The bracket under a refrigerator door carries its weight and takes the shock when the door is thrown open.

Datum: the hinge axis, at the level where the door's closer cam rests, 56 mm above the floor. x points to the cabinet's hinge side, y to the cabinet.

- The cabinet front is at y 33.5, with M5 threads at x -40 and 4, 13 below the datum, and at x -18, 23 below.
- The bracket holds two upright steel pins with 7.9 mm spigots: the hinge pin on the axis, and a stop pin 21 mm from it at 85 degrees from x.
- The door's underside passes 1 mm above the datum. Its side is at x 18.5. Two 8 mm screw heads hang from it to 2.5 below the datum, at x -60, y -11.8 and 11.8 when it is shut.

The door weighs about 130 N; allow 150. At the end stop, 100 N on the handle, 527 mm from the axis, puts 2,500 N on the stop pin. Spilled water and mopping are normal. One a cabinet, 3,000 a year.

The door turns 1 mm above the bracket, so nothing but the pins may stand above it. That suits a flat plate with one leg bent down against the cabinet: 4 mm S355, 70 mm wide, laser cut, bent and zinc plated.

The weight acts 29.5 mm in front of the leg. Bending is 150 x 29.5 / (70 x 4² / 6) = 24 MPa, so strength is ample. The stop is the harder case. Its moment, 100 N x 0.527 m = 53 N m, twists the leg off the cabinet. Over the 44 mm between the outer screws that is about 1,200 N, or 85 MPa in an M5.

Both pins sit in drilled 8 mm holes and are plug welded from below, which leaves the top face flat. The screws get 5.5 mm holes. The stop pin's hole ends 0.6 mm from the bend and the outer screws' holes 2.3 mm, where bending would pull them oval, so these are drilled after it. The zinc goes on last, after the welding. The inside bend radius equals the thickness, and both front corners are cut off. The leg has no holes but the three for its screws: slots lower down, 26 below the datum, would have no thread behind them and do nothing.

The part in build123d (millimetres):

```python
"""Lower hinge. About its pin."""

import math
from build123d import *

DEPTH = 580
BASE_Z = 20
PLATE = 4
BASE_X = 262
HINGE_SCREWS = ((-22, 43), (22, 43), (0, 33))  # x from BASE_X, z from the floor
DOOR_FRONT = -55
DOOR_BACK = -12
HINGE_X, HINGE_Y, HINGE_Z = 280, (DOOR_FRONT + DOOR_BACK) / 2, 56
STOP_R = 21
STOP_ANGLE = 85


def polar(r, angle):
    return r * math.cos(math.radians(angle)), r * math.sin(math.radians(angle))


def rod(d, length, at=(0, 0, 0), way=(0, 0, 1)):
    return Solid.make_cylinder(d / 2, length, Plane(at, z_dir=way))


def bores(d, places, y=0, length=DEPTH):
    """Holes from front to rear at places (x, z)."""
    return [rod(d, length, (x, y, z), (0, 1, 0)) for x, z in places]


def prism(corners, plane, length):
    with BuildPart() as part:
        with BuildSketch(plane):
            Polygon(*corners, align=None)
        extrude(amount=length, dir=plane.z_dir)
    return part.part


def elbows(corners, r):
    """A line through square corners, rounded to r."""
    points = [Vector(p) for p in corners]
    with BuildLine() as line:
        start = points[0]
        for before, corner, after in zip(points, points[1:], points[2:]):
            a, b = ((p - corner).normalized() * r for p in (before, after))
            Line(start, corner + a)
            start = TangentArc(corner + a, corner + b, tangent=-a) @ 1
        Line(start, points[-1])
    return line.wire()


def folded(corners, t, r, plane, length):
    """Bent sheet: its middle line runs through the corners; r is the inside radius."""
    with BuildPart() as part:
        with BuildSketch(plane):
            trace(elbows(corners, r + t / 2), line_width=t)
        extrude(amount=length, dir=plane.z_dir)
    return part.part


CUT = Mode.SUBTRACT

t, y, left, right, mid = PLATE / 2, -HINGE_Y, -52, 18, BASE_X - HINGE_X
with BuildPart() as hinge:
    add(folded([(-11, -t), (y - t, -t), (y - t, BASE_Z + 1 - HINGE_Z)], PLATE, PLATE, Plane.YZ.offset(left), right - left))
    add(prism([(left, 16), (left, -11), (-14, -11)], Plane.XY.offset(-PLATE), PLATE), mode=CUT)
    add(prism([(5, -11), (right, -11), (right, -5)], Plane.XY.offset(-PLATE), PLATE), mode=CUT)
    add(bores(5.5, [(mid + x, z - HINGE_Z) for x, z in HINGE_SCREWS]), mode=CUT)
    with Locations((0, 0), polar(STOP_R, STOP_ANGLE)):
        Hole(4, PLATE)

result = hinge.part
```
